The rotor of a fan motor is a ring of stacked sheets with aluminium cast through it. It turns around a fixed core and drives the blades.

Requirements for one sheet:

- Inside: a core of 153 mm diameter, with an air gap of 0.3 mm.
- Outside: pressed into two steel covers bored to 178.7 mm.
- Four M3 studs pass through the stack at 90° on an 83.5 mm radius.
- The cast bars form a squirrel cage. They must slant by about 9° over the stack's 19 sheets, so that the motor starts without sticking against the core's 28 slot mouths.
- All sheets should come from the same tool.
- 1,900,000 sheets a year.

One die has to make a slanted cage out of identical sheets. The trick lies in two hole counts that don't divide: 59 bar holes and 12 stud holes.

Each sheet is laid one stud hole, 30°, further round than the last. The stud holes stay in line. Five bar pitches are 30.51°, so the bar holes shift by 0.51° a sheet, or 9.2° from first to last. The shift is 0.7 mm on a 3.8 mm hole, so metal still flows through.

The sheet is 0.5 mm M400-50A strip, punched to a 153.6 mm bore and 178.78 mm outside, 0.08 mm over the covers' bore. Bar holes lie on a 79.2 mm radius, 0.5 mm from the air gap. The 3.6 mm stud holes clear M3, and at least 0.6 mm of steel separates them from the bars.

CAD program (CadQuery, mm):

```python
"""Rotor lamination."""

import cadquery as cq

MOTOR_R = 90.7
UPPER_T = 1.5
REGISTER_STOCK = 0.15
REGISTER_D = 2 * (MOTOR_R - UPPER_T + REGISTER_STOCK)
SHEET_T = 0.5
STATOR_D = 153
AIR_GAP = 0.3
ROTOR_D, ROTOR_BORE = REGISTER_D + 0.08, STATOR_D + 2 * AIR_GAP
BARS, BAR_D, BAR_R, ROTOR_HOLES = 59, 3.8, 79.2, 12
STUD_R = 83.5
STUD_HOLE = 3.6

sheet = (
    cq.Workplane("XY")
    .circle(ROTOR_D / 2)
    .circle(ROTOR_BORE / 2)
    .polarArray(BAR_R, 0, 360, BARS)
    .circle(BAR_D / 2)
    .polarArray(STUD_R, 0, 360, ROTOR_HOLES)
    .circle(STUD_HOLE / 2)
    .extrude(SHEET_T)
)

result = sheet
```
